This plate carries a force-feedback device on the back of a right hand. Datum: top face under the index drive's axis; x to the fingers, y to the thumb, z up; mm.
- Hand: 96 wide, plus two strap layers and a tab, each 1.5, between the plate's sides.
- Index drive: M2 screws at x −32 and 14, y −26 and 7; 0.48 N m about y.
- Two boards, 86 × 21, undersides at z 4: M2 screws at x −71.5, −32, 7.5; y 19.5 and −42.5.
- Thumb mount on side face y 33: M2 screws at z −5, x −79.5, −87, −94.5, −102; 0.48 N m.
- Front lug inside y 30: M2 screw at x 23, z −8.
- Straps: 20 wide at x −89, y −45 and 23; 25 wide through both sides at x 1, z −19, leaning 27°.
- Cable clamp, 6 × 32, at z 2.4: M2 screws at x −103, y −5 and 21.
- Ten a year.

Hand, straps and tab add up to 96 + 3 × 1.5 = 100.5 mm, so the plate's sides stand 102 mm apart. Only the part at the knuckles is that wide.

Ten a year doesn't pay for a mould, so the plate is printed in ABS, top upward. The loads are small: 0.48 N m over screws 46 mm apart is 10 N, shared by two. A 5 mm plate takes that and has depth for threaded inserts, which outlast threads cut in plastic. Between the screw places, pockets 3 mm deep save weight and leave a 2 mm floor.

The thumb's side has a 3 mm skirt, thickened to 6 mm where the mount's four screws pull. Two wings reach down to z −31 and hold the slots for the palm strap; the wrist strap passes through two slots in the plate. Bosses 6 mm across and 4 mm high lift the boards clear, and a small saddle carries the cable clamp.

The model, in CadQuery:

```python
"""Hand plate."""

import cadquery as cq

M2_FREE = 2.2
INSERT_D = 3
INSERT_HOLE = 3.6
LEAD_IN = 0.3
PLATFORM_X = (-35, 17)
PLATFORM_Y = (-29, 10)
LEG = 6
LEGS = [(x, y) for x in (PLATFORM_X[0] + LEG / 2, PLATFORM_X[1] - LEG / 2) for y in (PLATFORM_Y[0] + LEG / 2, PLATFORM_Y[1] - LEG / 2)]
PLATE_T, PLATE_REAR, PLATE_Y, PLATE_FRONT, SKIRT_T, SKIRT_H = 5, -106, (-51, 33), (17, 32), 3, 10
WING = [(17, -1), (17, -20), (14, -29), (-10, -31), (-18, -31), (-22, -21), (-39, -12), (-39, -1)]
LOBE_Y, LOBE_REAR = -75, -56  # 97.5 clear inside strap and pull tab, for a hand 96 wide
POCKETS_X, POCKETS_Y, POCKET_DEPTH = [(-66, -37), (-26, 2)], [(-47, -30), (-25, 7), (12, 28)], 3
POCKETS = [*((x, y) for x in POCKETS_X for y in POCKETS_Y), ((-36, 13), (-69, -51)), ((-97, -78), (-38, 7))]
NOSE_SCREW = (23, -8)
NOSE_WINDOW = (9, 5, 1)
STRAP_T = 1.5
PALM_STRAP_W = 25
PALM_STRAP_AT = (1, 0, -19)
PALM_STRAP_LEAN = 27
WRIST_STRAP_W = 20
WRIST_STRAP_X = -89
WRIST_STRAP_Y = (-45, 23)
CLAMP = (6, 32, 5)
CLAMP_AT = (-103, 8, 2.4)
CLAMP_SCREWS = 26
MOUNT_SEAT = 6
MOUNT_SCREWS = [(-79.5 - 7.5 * k, -5) for k in range(4)]
MOUNT_SIDE = [(-75, 0), (-106, 0), (-106, -9), (-95, -20), (-95, -64), (-66, -64), (-66, -21), (-75, -12)]
BOARD_AT = {"index": (-32, 21.5), "thumb": (-32, -40.5)}
BOSS_D = 6
BOSS_H = 4
BOARD_HOLES = [(-39.5, -2), (0, -2), (39.5, -2)]
BOSSES = [(x + u, y + v) for x, y in BOARD_AT.values() for u, v in BOARD_HOLES]


def block(x, y, z):
    """A box from its spans, each from and to."""
    return cq.Workplane(origin=(x[0], y[0], z[0])).box(x[1] - x[0], y[1] - y[0], z[1] - z[0], centered=False)


def insert_holes(body, face, points, depth=INSERT_HOLE):
    """Holes for inserts with a 90 degree lead-in, down from the workplane face."""
    return body.copyWorkplane(face).pushPoints(points).cskHole(INSERT_D, INSERT_D + 2 * LEAD_IN, 90, depth)


far, near = PLATE_Y
plate = (
    cq.Workplane(origin=(0, 0, -PLATE_T))
    .polyline([(PLATE_REAR, far), (LOBE_REAR, far), (WING[-1][0], LOBE_Y), (PLATE_FRONT[0], LOBE_Y), (PLATE_FRONT[0], far), (PLATE_FRONT[1], 0),
               (PLATE_FRONT[1], near), (PLATE_REAR, near)])
    .close()
    .extrude(PLATE_T)
    .union(block((PLATE_REAR, PLATE_FRONT[1]), (near - SKIRT_T, near), (-SKIRT_H, -PLATE_T)))
)
for y in (LOBE_Y + SKIRT_T, near):
    wing = cq.Workplane("XZ", origin=(0, y, 0)).polyline(WING).close().extrude(SKIRT_T)
    plate = plate.union(wing.edges("|Y").fillet(2.5))
plate = (
    plate
    .union(block((WING[0][0], PLATE_FRONT[1]), (near - SKIRT_T, near), (-SKIRT_H - 3, -SKIRT_H)))
    .union(block((PLATE_REAR, MOUNT_SIDE[0][0]), (near - MOUNT_SEAT, near), (-SKIRT_H, -PLATE_T)))
    .faces(">Z").edges().chamfer(0.5)
)
for x, y in POCKETS:
    plate = plate.cut(block(x, y, (-POCKET_DEPTH, 0)).edges("|Z").fillet(4))

# saddle of the tether clamp
plate = plate.union(
    cq.Workplane(origin=(CLAMP_AT[0], CLAMP_AT[1], -1)).box(CLAMP[0], CLAMP[1], CLAMP_AT[2] + 1, centered=(True, True, False))
)
plate = insert_holes(plate, cq.Workplane(origin=CLAMP_AT), [(0, -CLAMP_SCREWS / 2), (0, CLAMP_SCREWS / 2)], INSERT_HOLE + 0.5)

palm_strap = (
    cq.Workplane()
    .box(PALM_STRAP_W + 1.5, 2 * (near - LOBE_Y), STRAP_T + 0.8)
    .rotate((0, 0, 0), (0, 1, 0), -PALM_STRAP_LEAN)
    .translate(PALM_STRAP_AT)
)
plate = plate.cut(palm_strap)
for y in WRIST_STRAP_Y:
    plate = plate.cut(cq.Workplane(origin=(WRIST_STRAP_X, y, -PLATE_T / 2)).box(WRIST_STRAP_W + 1.5, STRAP_T + 0.8, PLATE_T))

plate = plate.union(cq.Workplane().pushPoints(BOSSES).circle(BOSS_D / 2).extrude(BOSS_H))
plate = insert_holes(plate, cq.Workplane(origin=(0, 0, BOSS_H)), BOSSES, BOSS_H + 0.5)
plate = insert_holes(plate, cq.Workplane(), LEGS)

side = cq.Workplane("ZX", origin=(0, near, 0))
plate = insert_holes(plate, side, [(z, x) for x, z in MOUNT_SCREWS])
plate = plate.cut(
    cq.Workplane(origin=(NOSE_SCREW[0], near, NOSE_SCREW[1])).box(NOSE_WINDOW[0], 2 * NOSE_WINDOW[2], NOSE_WINDOW[1])
)
plate = plate.copyWorkplane(side).pushPoints([(NOSE_SCREW[1], NOSE_SCREW[0])]).hole(M2_FREE, SKIRT_T)

result = plate
```
